This is the body that turns on a robot's waist and carries its shoulder. The datum is the centre of its underside.

- Underneath: the waist reducer's case, spigot 176 x 16 mm, eight M8 on a 208 mm circle. Above it turns a gear 160 mm across, between 24 and 39 mm up, in grease. The gear's ball bearing, 78 mm across and 10 wide, sits in this body from 44 mm up.
- Also underneath, 146 mm forward: the dog of the waist's stop, on one M12 and two 12 mm dowels. In a crash it takes about 23 kN.
- On top: a 130 mm servo (spigot 110), shaft down, 99 mm from the axis on the far side; and the foot of a rod bracket, 158 x 92 mm, its middle 21 mm behind the axis and 79 mm to the near side.
- Shoulder axis, horizontal: 187 forward, 163 up. Its reducer (spigot 160 x 22, sixteen M8 on 174) seats 42 mm to the near side of the arm's plane. A second 130 mm servo sits behind it, on the far side.
- A 45 mm cable tube passes up the middle, through a lip seal 62 x 8 mm. The foot of a conduit bracket, 38 x 60 mm on two M6, stands 56 to 94 mm behind the axis.
- An M12 eye bolt on top, 130 mm forward, lifts the robot together with one on the rod bracket.

In a crash the shoulder puts 5 kN m into it, partly through a stop tube 114 mm from the shoulder axis. Dusty hall; 300 a year.

Two drives at right angles, a closed grease room and a crash stop have to hold their places in one body. Grey iron, sand cast, does it in a single piece, and its weight stays near the turning axis.

The pattern parts in the arm's plane, so the shoulder ring and its recesses draw to either side. The gear chamber, 168 mm across and 42 deep, is machined out of the solid foot.

From a round foot of 132 mm radius a solid wall 64 mm thick rises to the shoulder ring. At the level of the deck it is about 155 mm long. Allowing for draft, 5 kN m there gives 5,000,000 / 240,000 = 21 MPa, low for iron.

Motor, bracket and cable seats all lie at one height, 68 mm, so they are milled in one set-up. A rib runs from the foot to under the ring and backs the stop tube, so the blow goes down into the foot.

The part in CadQuery (millimetres):

```python
"""Turret. The origin is the centre of its underside; x is forward, y up and z to the near side."""

import math
import cadquery as cq

O, X, Y, Z = cq.Vector(0, 0, 0), cq.Vector(1, 0, 0), cq.Vector(0, 1, 0), cq.Vector(0, 0, 1)
PITCH = {5: 0.8, 6: 1, 8: 1.25, 10: 1.5, 12: 1.75}
POINT = math.tan(math.radians(20))  # height of a 140 degree drill's point over its radius
STOCK = 2.5
DRAFT = 2
WIDE_STOCK, FACE_DRAFT = 5.5, 1.2  # at the parting, where a wide machined face stands along the pull
BLEND = 3  # inside corners of castings; where one is drawn sharp, the pattern maker fillets it
BROKEN = 0.3  # chamfer on the cut edges that a hand meets; round the faces of castings it is cut but not drawn
CORD_RECESS = 1.5


def facing(point, way):
    """A workplane at a point of a face that looks along `way`."""
    return cq.Workplane(cq.Plane(point, X, way))


def polar(r, angle):
    return cq.Vector(r * math.cos(math.radians(angle)), r * math.sin(math.radians(angle)), 0)


def circle_of(pcd, count, first=None):
    """A bolt circle; it straddles the axes unless the first angle is given."""
    return [polar(pcd / 2, (180 / count if first is None else first) + 360 * k / count) for k in range(count)]


def turned(face, *profile):
    """Solids of revolution from (diameter, z) corners, at each point of a workplane."""
    corners = [(d / 2, z) for d, z in profile]
    tool = cq.Workplane("XZ").polyline(corners).close().revolve(360, (0, 0, 0), (0, 1, 0)).val()
    return face.eachpoint(lambda loc: tool.moved(loc), True)


def bore(face, d, depth, lead=0):
    """Round holes with flat floors; `lead` chamfers the mouth."""
    mouth = [(d + 2 * lead, 0), (d, -lead)] if lead else [(d, 0)]
    return turned(face, (0, 0), *mouth, (d, -depth), (0, -depth))


def tap(face, d, depth, drill=0, fine=0):
    """Tapped holes. A blind one is drilled two pitches deeper; `drill` gives another depth, as for a through hole."""
    pitch = fine or PITCH[d]
    core = round(d - pitch + 0.01, 1)
    drilled = drill or depth + 2 * pitch
    return turned(face, (0, 0), (d, 0), (d, -depth), (core, -depth), (core, -drilled), (0, -drilled - POINT * core / 2))


def sink(face, d):
    """Countersinks of 90 degrees, d across."""
    return turned(face, (0, 0), (d, 0), (0, -d / 2))


def pad(face, length, width, r, depth):
    """Flats of length x width with corners r, milled `depth` into a face."""
    return face.placeSketch(cq.Sketch().rect(length, width).vertices().fillet(r)).extrude(-depth)


def machine(body, *features):
    """Cuts features into a part."""
    tools = cq.Workplane()
    for f in features:
        tools = tools.add(f)
    return body.cut(tools)


def outline(*points):
    """A sketch from (x, y) or (x, y, corner radius)."""
    sketch = cq.Sketch().polygon([p[:2] for p in (*points, points[0])])
    for p in points:
        if len(p) > 2:
            sketch = sketch.reset().vertices(cq.selectors.NearestToPointSelector((p[0], p[1], 0))).fillet(p[2])
    return sketch.reset()


def disc(centre, r):
    return cq.Sketch().push([(centre.x, centre.y)]).circle(r).reset()


def drafted(face, start, end, edge=0.0, draft=DRAFT):
    """A flat outline drawn from z = start to z = end, narrowing by the draft, with its far edge rounded."""
    solid = cq.Workplane("XY", origin=(0, 0, start)).placeSketch(face).extrude(end - start, taper=draft)
    return solid.faces(">Z" if end > start else "<Z").edges().fillet(edge) if edge else solid


def parted(face, parting, low, high, edge=0.0, draft=DRAFT):
    """An outline drafted both ways from the parting."""
    return drafted(face, parting, high, edge, draft).union(drafted(face, parting, low, edge, draft))


def on_both(edge, a, b):
    """Whether an edge runs where two bodies meet."""
    middle = cq.Vertex.makeVertex(*edge.positionAt(0.5).toTuple())
    return a.val().distance(middle) < 0.01 and b.val().distance(middle) < 0.01


SHOULDER = cq.Vector(187, 163, 0)  # from the middle of the turret's underside
ZERO_KEY = 10

SERVO_FRAME, SERVO_SPIGOT, SERVO_PCD = 130, 110, 145
WAIST_GEAR_SPIGOT, WAIST_GEAR_DEPTH = 176, 16
SHOULDER_GEAR_OD, SHOULDER_GEAR_SPIGOT, SHOULDER_GEAR_DEPTH = 189, 160, 22
MODULE = 2
PINION_TEETH = 21
GEAR_TEETH = 78
GEAR_CENTRES = MODULE * (PINION_TEETH + GEAR_TEETH) / 2
MOTOR_GAP = 28  # from a reducer's back to its motor's face
SEAL_W = 7
GEAR_BEARING = (60, 78, 10)


def grease_port(point, way, length, face=4):
    """Spot face and M10 x 1 thread for a DIN 908 plug. Each gear room has one here; its other opening is in the base or the arm."""
    return bore(facing(point + way * face, way), 16, face), tap(facing(point, way), 10, 10, length, 1)


CRUSH_D = 30
CRUSH_LONG = 36
STOP_MILL = 20

SLEEVE_D = 45
FOOT_RADIUS, DECK, DECK_SEAT = 132, 72, 68
SKIM = DECK + 1 - DECK_SEAT  # what the seats on the deck are milled down by
APRON = (-100, 80, 137)  # the flat pad on the near side: from x, to x, out to z
RING_R, RING_FACE, RING_BACK, RING_CUP = 102, 42, -40, 91
WALL_T = 32
WALL = [(58, 50), (110, -STOCK), (162, -STOCK, 6), (163, 26, 20), (214, 54, 10), (226, 90), (120, 200), (92, 190, 30)]
LUG, LUG_T = [(84, 150), (196, 200), (198, 274, 6), (108, 268, 12)], 24
WAIST_MOTOR_ANGLE = 100
WAIST_MOTOR = facing(Y * DECK_SEAT, Y).plane.toWorldCoords(polar(GEAR_CENTRES, WAIST_MOTOR_ANGLE))
SHELF, SHELF_UNDER = 146, 34  # carries the waist motor
CHAMBER_D, CHAMBER_TOP = 168, 42
BRACKET_FOOT, BRACKET_AT = (158, 92), cq.Vector(-21, DECK_SEAT, 79)
BRACKET_HOLES = [(48, 35), (-30, 35), (-65, -35), (65, -35)]  # the far pair, set in so that a driver passes the bracket's two blocks
BRACKET_PINS = [(s * 45, -35) for s in (1, -1)]
GLAND_X = -56
GLAND_SCREWS = [(-24, s * 16) for s in (1, -1)]
DOG_SCREW = (146, 0)
DOG_DOWEL = 12
DOG_PINS = [(DOG_SCREW[0], s * 17) for s in (1, -1)]
FRONT_STOP_ANGLE, FRONT_STOP_R, FRONT_STOP_FLOOR, STOP_CLEAR = -69.5, 114, 46, 97.5
FRONT_STOP_TOP = FRONT_STOP_FLOOR + CRUSH_LONG
FRONT_STOP = [(76, -55), (52, -138), (84, -150), (122, -55, 30), (128, WIDE_STOCK - CRUSH_D / 2, 5), (90, WIDE_STOCK - CRUSH_D / 2)]
FRONT_STOP_PLANE = cq.Plane(SHOULDER, polar(1, FRONT_STOP_ANGLE), Z)
SLEEVE_SEAL = (SLEEVE_D, 62, 8)
WAVE_HIGH = 2

APRON_FACE = facing(Z * APRON[2], Z).pushPoints([(x, 9) for x in (-78, 60)])
TURRET_APRON_THREADS = tap(APRON_FACE, 10, 18)  # for a cable guide or a switch cam, not for lifting
TURRET_EYE_SEAT = bore(facing(cq.Vector(130, 274, 0), Y), 32, 7)
EYE_FACE = facing(cq.Vector(130, 274 - 7, 0), Y)
TURRET_EYE_THREAD = tap(EYE_FACE, 12, 22)
TURRET_APRON_SINKS = sink(APRON_FACE, 10 + 2 * BROKEN)
TURRET_EYE_SINK = sink(EYE_FACE, 12 + 2 * BROKEN)
# The milled face of the stop runs CRUSH_D / 2 beside the radius at its angle, and looks towards it.
TURRET_STOP_FLAT = (
    cq.Workplane(FRONT_STOP_PLANE)
    .workplane(offset=FRONT_STOP_TOP)
    .center((96 + 140) / 2, (STOP_MILL - CRUSH_D) / 2)
    .slot2D(140 - 96 + STOP_MILL, STOP_MILL)
    .extrude(FRONT_STOP_FLOOR - FRONT_STOP_TOP)
)
BUFFER_AT = FRONT_STOP_PLANE.toWorldCoords((FRONT_STOP_R, -CRUSH_D / 2, FRONT_STOP_FLOOR + CRUSH_LONG / 2))
TURRET_BUFFER_THREAD = tap(cq.Workplane(cq.Plane(BUFFER_AT, Z, FRONT_STOP_PLANE.yDir)), 5, 11)
TURRET_NOTCH = pad(facing(Z * (2 - FOOT_RADIUS), -Y), ZERO_KEY, 26, 4.5, 5)
TURRET_PILOT = bore(facing(O, -Y), WAIST_GEAR_SPIGOT, WAIST_GEAR_DEPTH + 2, 1)
TURRET_CHAMBER = bore(facing(O, -Y), CHAMBER_D, CHAMBER_TOP)
TURRET_BEARING = bore(facing(Y * CHAMBER_TOP, -Y), GEAR_BEARING[1], 2 + GEAR_BEARING[2] + WAVE_HIGH, 0.5)
TURRET_PASSAGE = bore(facing(Y * CHAMBER_TOP, -Y), SLEEVE_D + 7, DECK - CHAMBER_TOP)
TURRET_CASE_THREADS = tap(facing(O, -Y).pushPoints(circle_of(208, 8, 12.5)), 8, 19)
TURRET_DOG_THREADS = tap(facing(O, -Y).pushPoints([DOG_SCREW]), 12, 23)
TURRET_DOG_DOWELS = bore(facing(O, -Y).pushPoints(DOG_PINS), DOG_DOWEL, 20, 0.5)
TURRET_SEAL_FACE = bore(facing(Y * (DECK + 1), Y), 74, SKIM)
TURRET_SEAL = bore(facing(Y * DECK_SEAT, Y), SLEEVE_SEAL[1], SLEEVE_SEAL[2], 0.5)
TURRET_MOTOR_SEAT = pad(facing(WAIST_MOTOR + Y * SKIM, Y), SERVO_FRAME + 4, SERVO_FRAME + 4, 11, SKIM)
TURRET_CORD_SEAT = bore(facing(WAIST_MOTOR, Y), SERVO_SPIGOT + 5.5, CORD_RECESS)
TURRET_MOTOR_PILOT = bore(facing(WAIST_MOTOR - Y * CORD_RECESS, Y), SERVO_SPIGOT, 4, 0.3)
TURRET_PINION_ROOM = bore(facing(WAIST_MOTOR, Y), 52, DECK_SEAT - 10)
TURRET_MOTOR_THREADS = tap(facing(WAIST_MOTOR, Y).pushPoints(circle_of(SERVO_PCD, 4)), 8, 18)
TURRET_BRACKET_SEAT = pad(facing(BRACKET_AT + Y * SKIM, Y), BRACKET_FOOT[0] + 8, BRACKET_FOOT[1] + 8, 11, SKIM)
TURRET_BRACKET_THREADS = tap(facing(BRACKET_AT, Y).pushPoints(BRACKET_HOLES), 8, 17)
TURRET_BRACKET_DOWELS = bore(facing(BRACKET_AT, Y).pushPoints(BRACKET_PINS), 6, 10)
TURRET_GLAND_SEAT = pad(facing(cq.Vector(GLAND_X - 26, DECK + 1, 0), Y), 70, 64, 11, SKIM)
TURRET_GLAND_THREADS = tap(facing(cq.Vector(GLAND_X, DECK_SEAT, 0), Y).pushPoints(GLAND_SCREWS), 6, 12)
TURRET_WAIST_PORT = grease_port(cq.Vector(47, DECK_SEAT - 2, 18), Y, DECK_SEAT - CHAMBER_TOP, SKIM + 2)
TURRET_SHOULDER_PORT = grease_port(cq.Vector(SHOULDER.x, 270, 14), Y, 270 - SHOULDER.y - 74, 5)

# What the housing is machined with to take a reducer on its near side, and a lip seal and a servo on its far side.
SHOULDER_MOTOR_Z = RING_FACE - SHOULDER_GEAR_DEPTH - MOTOR_GAP
SHOULDER_SEAL = 52
NEAR, BACK = SHOULDER + Z * RING_FACE, SHOULDER + Z * SHOULDER_MOTOR_Z
SHOULDER_SEATS = [
    bore(facing(NEAR, Z), SHOULDER_GEAR_SPIGOT, SHOULDER_GEAR_DEPTH + 2, 1),
    bore(facing(NEAR - Z * (SHOULDER_GEAR_DEPTH + 2), Z), SHOULDER_SEAL - 8, MOTOR_GAP),
    tap(facing(NEAR, Z).pushPoints(circle_of(174, 16)), 8, 20),
    bore(facing(BACK, -Z), SERVO_SPIGOT, 5, 0.5),
    bore(facing(BACK + Z * 5, -Z), SHOULDER_SEAL, SEAL_W + 5, 0.5),
    tap(facing(BACK, -Z).pushPoints(circle_of(SERVO_PCD, 4)), 8, 18),
]
TURRET_RING_FACE = bore(facing(SHOULDER + Z * (RING_FACE + STOCK), Z), SHOULDER_GEAR_OD + 4, STOCK)
TURRET_CUP = bore(facing(SHOULDER + Z * (SHOULDER_MOTOR_Z - 22), -Z), 2 * RING_CUP - 2, 22)


def stop_face(points, angle):
    """The outline of a stop, turned to its angle and kept clear of the shoulder reducer's flange."""
    return outline(*points).circle(STOP_CLEAR, mode="s").reset().moved(cq.Location(SHOULDER, Z, angle))


def turret_casting():
    left, right, out = APRON
    roof = outline((-200, -WIDE_STOCK), (200, -WIDE_STOCK), (200, DECK), (-200, DECK))
    apron = outline((left - 3, 0.5 - WIDE_STOCK, 5), (right + 3, 0.5 - WIDE_STOCK, 5), (right + 3, DECK + 0.5, 8), (left - 3, DECK + 0.5, 8))
    shelf = outline(*[(WAIST_MOTOR.x + s * (SHELF / 2 + 3), y, 9) for s, y in ((-1, SHELF_UNDER), (1, SHELF_UNDER), (1, DECK + 1), (-1, DECK + 1))])
    body = (
        cq.Workplane("XZ", origin=(0, -20, 0))
        .circle(FOOT_RADIUS)
        .extrude(-DECK - 30)
        .intersect(parted(roof, 0, -FOOT_RADIUS - 1, FOOT_RADIUS + 1, 0, FACE_DRAFT))
        .union(drafted(apron, 0, out, 3, FACE_DRAFT))
        .union(drafted(shelf, 0, WAIST_MOTOR.z - SHELF / 2, 2, 1))
        .union(parted(outline(*WALL), 0, -WALL_T, WALL_T, 3))
        .union(parted(outline(*LUG), 0, -LUG_T, LUG_T, 3))
    )
    ring = parted(disc(SHOULDER, RING_R), 0, RING_BACK, RING_FACE - 1, 3)
    return (
        body.union(ring)
        .edges()
        .filter(lambda e: on_both(e, ring, body))
        .fillet(BLEND)
        .union(drafted(disc(SHOULDER, SHOULDER_GEAR_OD / 2 + 1), RING_FACE - 2, RING_FACE + STOCK))
        .union(parted(stop_face(FRONT_STOP, FRONT_STOP_ANGLE), 0, 1 - WALL_T, FRONT_STOP_TOP))
        .cut(drafted(disc(SHOULDER, SHOULDER_GEAR_SPIGOT / 2 - STOCK), RING_FACE + STOCK, RING_FACE - SHOULDER_GEAR_DEPTH + 1, 4))
        .cut(drafted(disc(SHOULDER, RING_CUP), RING_BACK, SHOULDER_MOTOR_Z - STOCK, 4))
    )


turret = turret_casting().cut(cq.Workplane("XZ").rect(800, 800).extrude(30))
turret = machine(turret, TURRET_PILOT, TURRET_CHAMBER, TURRET_BEARING, TURRET_PASSAGE, TURRET_CASE_THREADS, TURRET_DOG_THREADS, TURRET_DOG_DOWELS, TURRET_NOTCH)
turret = machine(turret, TURRET_SEAL_FACE, TURRET_MOTOR_SEAT, TURRET_BRACKET_SEAT, TURRET_GLAND_SEAT, TURRET_SEAL, TURRET_CORD_SEAT, TURRET_MOTOR_PILOT, TURRET_PINION_ROOM,
                 TURRET_MOTOR_THREADS, TURRET_BRACKET_THREADS, TURRET_BRACKET_DOWELS, TURRET_GLAND_THREADS, *TURRET_WAIST_PORT, *TURRET_SHOULDER_PORT)
turret = machine(turret, TURRET_RING_FACE, TURRET_CUP, *SHOULDER_SEATS, TURRET_APRON_THREADS, TURRET_EYE_SEAT, TURRET_EYE_THREAD, TURRET_STOP_FLAT, TURRET_BUFFER_THREAD)
turret = machine(turret, TURRET_APRON_SINKS, TURRET_EYE_SINK)

result = turret
```
